A small robot rests its nose on a free steel ball. This part holds that ball, and pupils must not be able to get it out from below.

- Datum: centre of a spigot's root on the deck's flat underside, z down. The spigot is Ø12.2 and 12.5 long.
- At the root, a key 2 wide and 1.6 deep reaches 7.8 from the axis, rearward.
- The spigot has a cross hole for a 2.9 × 13 pan-head tapping screw at z 6.2, 45° from the key towards the robot's left. The head is Ø5.5.
- The ball is Ø12. It bears on the spigot's end, centred at z 18.5, and must roll freely.
- The floor is at z 24.5 under the axis, tilted 5° to the deck.
- A knock of 50 N acts rearward at the ball's height.
- Quantity: 300 a year, for indoor use.

The ball has to stay in when the robot is lifted, yet roll freely when it stands. I make a PETG tube with a 12.4 mm bore and load the ball from the top. A closed lip of 11.4 mm at the foot lets it drop only about half a millimetre. A snap-in lip would let the ball out again under a hard pull.

The tube is printed standing on its foot, so the layers run round the lip. It is 21.2 mm long, which leaves the foot about 3 mm above the floor.

The wall is 1.6 mm. Beyond the spigot's end, the knock bends the tube with 50 × 6 = 300 N mm, little more than 1 MPa. A slot at the top fits the key, so the screw hole lines up by itself. A round pad on the tube gives the screw's head a flat seat.

The part in build123d (millimetres):

```python
"""Post. The ball goes in at the top, and cannot pass the closed lip at the foot.

The origin is on the spigot's axis at the deck's top, 5 above the spigot's root, and z runs up: the brief's datum lies at z = -5.
x runs to the robot's left and y rearward.
"""

import math
from build123d import *

TYRE_D = 69
AXLE_Z = TYRE_D / 2
DECK_T = 5
LEAD_IN = 0.3
PLAY = 0.2
TAPPING_D = 2.9
TAPPING_SINK = (6, 2.6)
POST_Y = -58.7
POST_D = 15.6
POST_L = 26.2
BALL_D, BALL_PLAY, BALL_CATCH = 12, 0.2, 0.3
POST_BORE = BALL_D + 2 * BALL_PLAY
POST_SCREW_Z, POST_SCREW_ANGLE, POST_KEY = -11.2, 45, (2, 1.6)
LEAN = 5  # the deck leans nose down
BALL_Z = -(AXLE_Z - BALL_D / 2 + POST_Y * math.sin(math.radians(LEAN))) / math.cos(math.radians(LEAN))
DOWN = (Align.CENTER, Align.CENTER, Align.MAX)
POST_SCREW = Location((0, 0, POST_SCREW_Z), (0, 0, POST_SCREW_ANGLE)) * Plane.YZ.offset(POST_D / 2).location  # its head's seat, from the post's axis

bore, lip, outside = POST_BORE / 2, BALL_D / 2 - BALL_CATCH, POST_D / 2
with BuildPart() as post:
    with Locations((0, 0, -DECK_T)):
        Cylinder(outside, POST_L - DECK_T, align=DOWN)
    chamfer(post.edges().sort_by(Axis.Z)[0], 0.6)
    # A flat seat for the screw's head
    with Locations(POST_SCREW):
        Cylinder(TAPPING_SINK[0] / 2, outside - bore, align=DOWN)
        Hole((TAPPING_D + PLAY) / 2, depth=outside)
    with BuildSketch(Plane.XZ):
        Polygon((0, -DECK_T), (0, -POST_L), (lip, -POST_L), (lip, 0.4 - POST_L), (bore, BALL_Z - 1),
                (bore, -DECK_T - LEAD_IN), (bore + LEAD_IN, -DECK_T), align=None)
    revolve(axis=Axis.Z, mode=Mode.SUBTRACT)
    with Locations((0, 0, -DECK_T)):
        Box(POST_KEY[0] + 2 * PLAY, POST_D, POST_KEY[1] + PLAY, align=(Align.CENTER, Align.MIN, Align.MAX), mode=Mode.SUBTRACT)

result = post.part
```
